- Travels along a turning steel screw, M10 x 0.75, and presses a limit switch when a hoist's chain reaches the end of its set travel.
- A fixed blade beside the screw, 2 mm thick, keeps it from turning. The blade's edge lies 12.5 mm from the screw's axis.
- To set the limit, the fitter draws the blade back, turns the part by hand and lets the blade in again. One turn equals 31.7 mm of chain; steps of 5 mm or less are wanted.
- The switch's plunger is 3 mm thick, pushes back with about 3 N, and meets the face 14.1 mm from the axis, 23° round from the blade.
- Free radius round the axis: 18 mm.
- Two share the screw and can stand at a pitch of 10 mm.
- Two in each hoist, 24,000 a year.

The nut has to slide on a steel screw, hold its angle on a blade, and still be easy to set by hand.

Eight notches round the rim do the setting. Each is worth 31.7 / 8 = 4 mm of chain, inside the 5 mm asked for. They are 45° apart, so with the blade in one notch the plunger at 23° lands midway between two, on solid face.

Notches and outline are the same all through, which suits pressing and sintering: they come out of the die finished, and only the thread is tapped. Bronze runs on the steel screw without seizing.

The notches are 2.5 mm wide, which leaves the blade 0.25 mm on each side, and 4 mm deep, so its edge stays 0.5 mm off their floor. At 32 mm across, the nut backs the whole plunger, whose far side lies 15.6 mm out, and keeps 2 mm clear of its surroundings. It is 8 mm thick, so two at the closest setting stay 2 mm apart.

The model, in FreeCAD:

```python
"""Limit nut."""

import FreeCAD as App
import Part
from FreeCAD import Vector

LIMIT_NUT_D = 32
LIMIT_NUT_T = 8
NOTCHES = 8
LIMIT_SHEET = 2


def notched():
    half, r = LIMIT_SHEET / 2 + 0.25, LIMIT_NUT_D / 2
    disc = Part.makeCylinder(r, LIMIT_NUT_T, Vector(0, 0, -LIMIT_NUT_T))
    notch = Part.makeBox(8, 2 * half, LIMIT_NUT_T + 2, Vector(r - 4, -half, -LIMIT_NUT_T - 1))
    body = disc.cut([notch.rotated(Vector(0, 0, 0), Vector(0, 0, 1), 360 * k / NOTCHES) for k in range(NOTCHES)])
    corners = [e for e in body.Edges if e.BoundBox.ZLength > LIMIT_NUT_T / 2]
    return body.makeFillet(0.4, corners)


bore = Part.makeCylinder(5, LIMIT_NUT_T + 2, Vector(0, 0, -LIMIT_NUT_T - 1))

result = notched().cut(bore)
Part.show(result)
```
